Each drive wheel of an indoor robot runs between two steel cheeks. Design the piece that holds a wheel bearing in a cheek; one design must serve both cheeks.

Measure from the cheek's outer face. The cheek is 4.5 mm thick, with a 36 mm H7 bore and four M4 threads on a 46 mm circle. The sealed bearing, 12 x 28 x 8, lies from 2 to 10 mm inward. A plastic ring 28 mm in diameter and 3 mm thick is pressed in after it to keep hair out. The wheel's flank is 18 mm inward. A gearbox face stands 5 mm outward of the cheek, and the 12 mm axle passes through to it.

The bearing carries about 100 N radially and 50 N outward along the axle. We build 800 a year.

Bearing and cheek must share one axis, so this is a turned part in 6061-T6, with the spigot and the bearing seat cut in one chucking. The spigot is 35.96 mm in diameter for the 36 mm bore. It reaches 13 mm inward, enough for the bearing and the hair ring, and stops 5 mm short of the wheel.

The 28 mm seat leaves a 4 mm wall. It ends at a floor with a 24 mm hole, so the outward force of 50 N goes into a solid shoulder and not into the press fit. The axle passes that hole freely.

Only 5 mm is free toward the gearbox. The flange is therefore 4 mm thick and its four screws are countersunk flush, which keeps 1 mm clear. At 58 mm in diameter it has room for the 9 mm countersinks.

CAD program (build123d, mm):

```python
"""Bearing housing. z = 0 is the wheel's middle and z points outward; the cheek's outer face lies at z = 36."""

import math
from build123d import *

CLEAR = {3: 3.4, 4: 4.5, 5: 5.5, 6: 6.6, 8: 9}  # clearance holes
FORK_HALF = 36
WHEEL_BEARING, WHEEL_BEARING_X = (12, 28, 8), 26  # 6001, and its inner face from the wheel's middle
HOUSING_D, HOUSING_FLANGE, HOUSING_T, HOUSING_PCD, GUARD_T = 36, 58, 4, 46, 3


def polar(diameter, count, start=0):
    return [(diameter / 2 * math.cos(a := math.radians(start + 360 * k / count)), diameter / 2 * math.sin(a)) for k in range(count)]


def outline(corners, radius, plane=Plane.XY):
    with BuildSketch(plane) as sketch:
        Polygon(*corners, align=None)
        if radius:
            fillet(sketch.vertices(), radius)
    return sketch.sketch


def lathe(profile, mode=Mode.ADD):
    """Revolves (diameter, z) points about z."""
    revolve(outline([(d / 2, z) for d, z in profile], 0, Plane.XZ), Axis.Z, mode=mode)


HOUSING_SCREWS = polar(HOUSING_PCD, 4)
JOURNAL, BEARING_OD, BEARING_W = WHEEL_BEARING
HOUSING_MOUTH, HOUSING_FLOOR = WHEEL_BEARING_X - GUARD_T, WHEEL_BEARING_X + BEARING_W
SPIGOT_D = HOUSING_D - 0.04
HOUSING_OUTSIDE = [(SPIGOT_D - 1, HOUSING_MOUTH), (SPIGOT_D, HOUSING_MOUTH + 0.5), (SPIGOT_D, FORK_HALF), (HOUSING_FLANGE, FORK_HALF), (HOUSING_FLANGE, FORK_HALF + HOUSING_T)]
HOUSING_INSIDE = [(BEARING_OD + 1, HOUSING_MOUTH), (BEARING_OD, HOUSING_MOUTH + 0.5), (BEARING_OD, HOUSING_FLOOR), (24, HOUSING_FLOOR), (24, FORK_HALF + HOUSING_T)]

with BuildPart() as housing:
    lathe(HOUSING_OUTSIDE + HOUSING_INSIDE[::-1])
    with Locations(*[(x, y, FORK_HALF + HOUSING_T) for x, y in HOUSING_SCREWS]):
        CounterSinkHole(CLEAR[4] / 2, 4.5, counter_sink_angle=90)

result = housing.part
```
